A drawn 8 mm hexagon rod runs straight through a small gearbox in a hand-wound desk. A gear and its bearing carry it on one side; this part carries it on the other. Datum: the crossing point of the gearbox's two shafts, measured along the rod. The zinc housing closes round the rod in two halves. It has a 15 mm bore that flares to 17 mm over its last millimetre and ends at 21 mm, with a recess 21.8 mm across in front of the bore, whose floor is a 20° cone that deepens from 15.2 mm at the rim to 16.5 mm at the bore. A crossing gear sweeps out to 13 mm, so stay beyond 13.5. The rod is pushed through after the box is shut, and must stay free to slide. Side load is about 50 N when winding at one turn a second, and 400 N with the crank forced at a stop. Greased for life. 60,000 a year.

A hexagon cannot run in a round bore, so this bush turns with the rod and runs on its outside. That makes the zinc bore the bearing surface, and acetal is a good partner for it in grease.

The socket is 8.1 mm across flats, which lets the rod slide. Both mouths have a 1 mm lead-in, because the rod is threaded in blind. The body is 14.8 mm outside, 0.2 under the housing's bore, and leaves 2.7 mm of wall at the hexagon's corners.

It must stay put while the rod slides through. A 20 mm flange with a 20° conical back stops it going outward, and a small flare at the outer end, matching the housing's, stops it going inward. It is trapped when the halves close. The inner face lies at 14.05 mm, 1 mm clear of the crossing gear. The straight part of the bore, from 16.5 to 20 mm, carries it over 3.5 mm, so at 400 N the pressure is about 400/(14.8 x 3.5) = 7.7 MPa.

The model, in CadQuery:

```python
"""Gear bush."""

from math import cos, radians, tan
import cadquery as cq

GEAR_BACK = 14
HEX, SOCKET, LEAD_IN = 8, 8.1, 1  # EN 10278 drawn hexagon bar and its sockets
CASE_OUT = 21
BUSH_D = 15
BUSH_FLANGE_D = 20
BUSH_FLANGE_T = 1.5
BUSH_CONE = 20
HUB_PLAY = 0.2
END_PLAY = 0.05
BUSH_FACE = GEAR_BACK + END_PLAY


def socket(start, end):
    """The room for a hexagon rod from z = -start down to -end, with a lead-in at each mouth."""
    lead_ins = (
        cq.Workplane("XZ")
        .polyline([
            (0, -start),
            (HEX / 2 + LEAD_IN, -start),
            (HEX / 2, -start - LEAD_IN),
            (HEX / 2, -end + LEAD_IN),
            (HEX / 2 + LEAD_IN, -end),
            (0, -end),
        ])
        .close()
        .revolve(360, (0, 0), (0, 1))
    )
    return (
        cq.Workplane("XY", origin=(0, 0, -end))
        .polygon(6, SOCKET / cos(radians(30)))
        .extrude(end - start)
        .union(lead_ins)
    )


def bush_body(play=0, lip=0):
    """A bush along -z. Its flange has a conical back, which seats all round in the split casting."""
    r, flange, slope = (BUSH_D - play) / 2, BUSH_FLANGE_D / 2, tan(radians(BUSH_CONE))
    back = BUSH_FACE + BUSH_FLANGE_T - play
    return (
        cq.Workplane("XZ")
        .polyline([
            (0, -BUSH_FACE),
            (0, -CASE_OUT),
            (r + lip, -CASE_OUT),
            (r, LEAD_IN - CASE_OUT),
            (r, -back - (flange - r) * slope),
            (flange, -back),
            (flange, -BUSH_FACE),
        ])
        .close()
        .revolve(360, (0, 0), (0, 1))
    )


bush = bush_body(HUB_PLAY, LEAD_IN).cut(socket(BUSH_FACE, CASE_OUT))

result = bush
```
